Hold an M8 x 1 proximity switch under the overhang of a gripper's aluminium body, so that it can be swapped without resetting. Take the switch's axis and the seat on the body as datum.
- Seat: a recess 11.7 mm wide and 1 mm deep, from 15.5 mm behind the axis to 12.5 mm in front, corners of 3.2 mm.
- An M3 thread, 6.5 mm deep, opens in it 8.5 mm behind the axis.
- The switch is pushed through the bracket until it meets a shoulder in the body.
- The body's wall stands 9 mm to one side of the axis: on the left for one bracket, on the right for the other. One design must serve both.

The only loads are cable tugs and robot acceleration. Often no switch is fitted. Dry cells, some grease. Two a gripper, 3,000 a year.

At 3,000 a year a small mould pays, and PA6-GF30 is stiff enough to clamp yet flexes at a slit. The bore is cored, then drilled true to 8 mm.

The block is 11.5 mm wide, so the recess keeps it from turning and one M3 screw is enough. That screw sits in a 6.5 mm counterbore with 6.5 mm of plastic under its head; an M3 x 12 then reaches 5.5 mm into the body.

A 1 mm slit runs from the bore to the front. An M2.5 screw across it, 6.4 mm in front of the axis, closes the bore on the switch. The pockets on both sides are equal hexagons, 5.1 mm across flats. Either takes the nut or the 4.5 mm screw head, so the same moulding works left and right. Two slides form them. The outer walls and the slit have 0.5° of draft from the seat, where the mould parts.

The model, in OpenSCAD:

```openscad
// Sensor bracket. Stands on its seat; the switch's bore is the Z axis.

$fn = 96;
eps = 0.01;

SIDES = [-1, 1];
SENSOR_D = 8;
BRACKET_WIDTH = 11.5;
BRACKET_HEIGHT = 17;
BRACKET_CORNER = 1;
BRACKET_SLIT = 1;
DRAFT = 0.5;
BRACKET_FRONT = 10;
BRACKET_BACK = -13;
BRACKET_SCREW_Y = -8.5;
BRACKET_GRIP = 6.5;
BRACKET_FILLET = 0.6;
BRACKET_HOLE = 3.4;  // ISO 273 and DIN 974-1 for ISO 4762 M3
BRACKET_BORE = 6.5;
CLAMP_X = 2.9;
CLAMP_Y = 6.4;
CLAMP_Z = 9;
CLAMP_HOLE = 2.7;
CLAMP_FLATS = 5.1;

bored = true;

// One upright corner, drafted and rounded over at the top
module corner() {
    z = BRACKET_HEIGHT - BRACKET_FILLET;
    r = BRACKET_CORNER - z * tan(DRAFT) - BRACKET_FILLET / cos(DRAFT);
    steps = 24;
    rotate_extrude()
        polygon(concat(
            [[0, 0], [BRACKET_CORNER, 0]],
            [for (i = [0:steps])
                let (a = DRAFT + (90 - DRAFT) * i / steps)
                [r + BRACKET_FILLET * cos(a), z + BRACKET_FILLET * sin(a)]],
            [[0, BRACKET_HEIGHT]]
        ));
}

module body() {
    hull()
        for (side = SIDES, y = [BRACKET_BACK + BRACKET_CORNER, BRACKET_FRONT - BRACKET_CORNER])
            translate([side * (BRACKET_WIDTH / 2 - BRACKET_CORNER), y, 0])
                corner();
}

// The slit widens towards the top
module slit() {
    low = BRACKET_SLIT / 2 - eps * tan(DRAFT);
    high = BRACKET_SLIT / 2 + (BRACKET_HEIGHT + eps) * tan(DRAFT);
    translate([0, BRACKET_FRONT + eps, 0])
        rotate([90, 0, 0])
            linear_extrude(BRACKET_FRONT + eps)
                polygon([
                    [-low, -eps],
                    [low, -eps],
                    [high, BRACKET_HEIGHT + eps],
                    [-high, BRACKET_HEIGHT + eps]
                ]);
}

difference() {
    body();
    slit();
    if (bored)
        translate([0, 0, -eps])
            cylinder(h = BRACKET_HEIGHT + 2 * eps, d = SENSOR_D);
    translate([0, BRACKET_SCREW_Y, 0]) {
        translate([0, 0, -eps])
            cylinder(h = BRACKET_GRIP + 2 * eps, d = BRACKET_HOLE);
        translate([0, 0, BRACKET_GRIP])
            cylinder(h = BRACKET_HEIGHT - BRACKET_GRIP + eps, r1 = BRACKET_BORE / 2, r2 = BRACKET_BORE / 2 + 0.1);
    }

    // An ISO 4762 M2.5 screw and its ISO 4032 nut close the bore on the switch, from either side; they stay slack until one is fitted
    translate([0, CLAMP_Y, CLAMP_Z])
        rotate([0, 90, 0])
            cylinder(h = BRACKET_WIDTH, d = CLAMP_HOLE, center = true);
    for (side = SIDES)
        translate([side * CLAMP_X, CLAMP_Y, CLAMP_Z])
            rotate([0, side * 90, 0])
                cylinder(h = BRACKET_WIDTH, d = CLAMP_FLATS / cos(30), $fn = 6);
}
```
